- Joins the rear spar of a drone's folding wing to the hinge shaft, and lets the wing be pulled off.
- Datum: the shaft's axis; s runs outward along the wing.
- The shaft is a hexagon, 22.2 mm across flats, with two corners on the line of s. It turns the wing through 84 degrees.
- The spar is a square tube, 16.05 mm inside. It starts at s 66, and its axis lies 2.5 mm above the datum.
- A vertical M6 screw at s 74 passes through the spar and must lock it to the lug.
- Shims of 0.5 mm, peeled to fit, lie above and below inside the spar.
- Along the shaft there is room for 15.3 mm. A round cover of 96 mm bore surrounds the hinge. Its slot for the lug reaches 10.5 mm above and below the datum.
- Bending: 40 N m in level flight, 100 N m in a gust.
- Required: 40 a year.

Eye and tongue lie in one plane, so the lug is cut by water jet from 7075-T6 plate, faced to 15.2 mm and broached for the shaft. That thickness fits both the space on the shaft and the inside of the spar. A laser would leave fine cracks in this alloy's cut edges, just where bending pulls hardest.

The eye has a radius of 21 mm, which leaves 8 mm of metal outside the hexagon's corners. The hexagon has 0.1 mm of play, so the lug slides on by hand.

The tongue is 14.95 mm high. With both shims it fills the spar to within 0.1 mm, so the wing doesn't rattle. It reaches to s 162, which spreads the moment over nearly 100 mm of spar, and 3 mm chamfers lead the spar on.

The tongue is weakest at the M6 hole. There 9.2 mm of width remains, with a modulus of 343 mm³. A gust's 100 N m gives 292 MPa, which 7075-T6 bears and a softer 6061 would not. Fillets of 12 mm ease the step into the eye.

CAD program (FreeCAD, mm):

```python
"""Rear lug."""

import math
import FreeCAD as App
import Part
from FreeCAD import Vector

SQUARE, SQUARE_WALL = 19.05, 1.5  # the rear spar's square tube: outside size and wall
LUG_FILLET = (44, 12)
HEX = 22.225
HEX_PLAY = 0.1
CRANK_HUB = 19
LUG_IN = 77.4
REAR_LUG_T = 15.2
SHIM_T = 0.5
SHIM_PLAY = 0.05
RELEASE_S = 74
REAR_AT = (LUG_IN + REAR_LUG_T / 2, 2.5)
TANG_S = (242, 162)
HEX_R = (HEX + HEX_PLAY) / math.sqrt(3)
REAR_TANG = SQUARE - 2 * SQUARE_WALL - 2 * (SHIM_T + SHIM_PLAY)
radius = CRANK_HUB + 2
blend = LUG_FILLET[1]
tang = REAR_TANG
height = REAR_AT[1]
end = TANG_S[1]
thickness = REAR_LUG_T
chamfer = 3


def blend_points(y, side):
    """The blend's start on the hub, its middle and its end on the tang's side at y."""
    cy = y + side * blend
    centre = Vector(math.sqrt((radius + blend) ** 2 - cy ** 2), cy, 0)
    on_hub = centre * (radius / (radius + blend))
    on_tang = Vector(centre.x, y, 0)
    towards = (on_hub + on_tang) * 0.5 - centre
    middle = centre + towards * (blend / towards.Length)
    return on_hub, middle, on_tang


top = height + tang / 2
bottom = height - tang / 2
top_hub, top_middle, top_tang = blend_points(top, 1)
bottom_hub, bottom_middle, bottom_tang = blend_points(bottom, -1)

tang_end = Part.makePolygon([
    bottom_tang,
    Vector(end - chamfer, bottom, 0),
    Vector(end, bottom + chamfer, 0),
    Vector(end, top - chamfer, 0),
    Vector(end - chamfer, top, 0),
    top_tang,
])
outline = Part.Wire(
    [Part.Arc(top_hub, Vector(-radius, 0, 0), bottom_hub).toShape(),
     Part.Arc(bottom_hub, bottom_middle, bottom_tang).toShape()]
    + tang_end.Edges
    + [Part.Arc(top_tang, top_middle, top_hub).toShape()]
)
piece = Part.Face(outline).extrude(Vector(0, 0, thickness))

corners = [
    Vector(HEX_R * math.cos(math.radians(60 * i)), HEX_R * math.sin(math.radians(60 * i)), 0)
    for i in range(6)
]
hexagon = Part.Face(Part.makePolygon(corners + corners[:1]))
piece = piece.cut(hexagon.extrude(Vector(0, 0, thickness)))
piece.translate(Vector(0, 0, -thickness / 2))

for size, depth in ((6, 16), (5, 19)):
    piece = piece.cut(Part.makeCylinder(size / 2, depth, Vector(RELEASE_S, top, 0), Vector(0, -1, 0)))

result = piece
Part.show(result)
```
